Guests reach past the front edge of glass shelves in a delivery robot. That edge needs a guard against knocks from plates, and it should be easy to see. Each robot has three shelves, which makes 600 guards a year.

- The glass is toughened, 5 mm thick and 450 mm wide, with a ground edge.
- At each end, the glass lies on a support that reaches 8 mm in under it, right up to the front edge.
- The shelf is lifted out for washing, and the guard goes with it.
- Dishes slide over the edge, so the guard may stand at most 2 mm above the glass.
- The closed doors are 31.5 mm ahead of the glass.
- Hot water, detergent and wiping, every day.

A small channel pushed over the edge covers both corners of the glass, which a flat strip on the front would leave bare. I saw it from extruded 6063-T6 channel with 1 mm walls, which stands hot water, and paint it in the robot's colour so that it shows. Straight from the saw, its edges are sharp and both ends have burrs, where guests' hands pass. So the sawn ends and the outer edges are broken by 0.3 mm before it is painted.

The inside is 5.5 mm high, so the 5 mm glass has 0.25 mm on each side for the adhesive, and 5 mm deep. Outside it measures 7.5 × 6 mm. It rises 1.25 mm above the glass, inside the 2 mm allowed, and reaches 1 mm ahead of it.

The lower flange lies under the glass, where the supports are. Between them there is 450 − 2 × 8 = 434 mm, so the guard is 433 mm long and the shelf still sits flat.

The part in CadQuery (millimetres):

```python
"""Shelf edge. A channel that guards the front edge of the glass; its back lies on z = 0."""

import cadquery as cq

SHELF_W = 450
EDGE_H, EDGE_D, EDGE_T = 7.5, 6, 1
EDGE_BREAK = 0.3  # on the outer edges and the sawn ends, where hands pass; before painting
LEDGE_LAP = 8
EDGE_L = SHELF_W - 2 * LEDGE_LAP - 1

channel = cq.Workplane("XY", origin=(0, 0, EDGE_T)).box(
    EDGE_L, EDGE_H - 2 * EDGE_T, EDGE_D, centered=(True, True, False)
)
edge = (
    cq.Workplane("XY")
    .box(EDGE_L, EDGE_H, EDGE_D, centered=(True, True, False))
    .cut(channel)
    .edges("<X or >X or <Y or >Y")
    .chamfer(EDGE_BREAK)
)

result = edge
```
